- Return wheel for the toothed belt of a linear axis, at the end opposite the motor.
- Belt: HTD 3M, 15 mm wide, teeth inward. Its pitch line lies 0.38 mm outside the tooth roots, and the teeth are 1.05 mm high. The motor's pulley has 20 teeth, and both belt runs must be parallel.
- It turns on two 685 bearings (5 × 11 × 5). Measured from the belt's middle plane, they lie from 3.5 to 8.5 mm on either side, with a spacer between their inner rings.
- The carriage stops 13.5 mm from the wheel's axis.
- 600 mm/s of belt speed; about 200 N from both runs together.
- Some dust and flux vapour.
- 900 a year.

For parallel runs, the belt must turn here at the same pitch radius as on the motor: 20 × 3 / 2π = 9.55 mm. The wheel needs no teeth, as it drives nothing. The tooth tips run on a smooth tread of 9.55 - 0.38 - 1.05 = 8.12 mm radius.

Flanges of 22 mm diameter keep the belt on, with 16 mm between them for its 15 mm, and stay 2.5 mm from the stopped carriage. A bearing seat enters from each end. The 7 mm shoulder between the seats has a 9.5 mm bore, so it touches only the outer rings. The seats are 0.008 mm under size, a light press for the ring that turns. That leaves 2.6 mm of wall under the belt.

It is turned from 6061 bar, each seat bored from its own end. The seats are masked when the rest is anodised.

The model, in CadQuery:

```python
"""Idler."""

import math
import cadquery as cq

LEAD_IN = 0.4  # chamfer of a seat
RING_TIGHT = 0.008
B685 = (5, 11, 5)
BELT_PITCH = 3
BELT_LAND = 0.38
BELT_TOOTH = 1.05
TEETH = 20
PULLEY_R = TEETH * BELT_PITCH / (2 * math.pi)
IDLER_SPACER = 7
IDLER_TREAD, IDLER_FLANGE = PULLEY_R - BELT_LAND - BELT_TOOTH, 1


def turned(*profile):
    """Revolves a half section of (radius, height) about z."""
    return cq.Workplane("XZ").polyline(profile).close().revolve(360, (0, 0), (0, 1))


bore, rim, half = (B685[1] - RING_TIGHT) / 2, 11, 9
side = [
    (4.75, IDLER_SPACER / 2),
    (bore, IDLER_SPACER / 2),
    (bore, half - LEAD_IN),
    (bore + LEAD_IN, half),
    (rim, half),
    (rim, half - IDLER_FLANGE),
    (IDLER_TREAD, half - IDLER_FLANGE),
]
idler = turned(*side, *[(r, -z) for r, z in side[::-1]])  # seats for two 685 bearings

result = idler
```
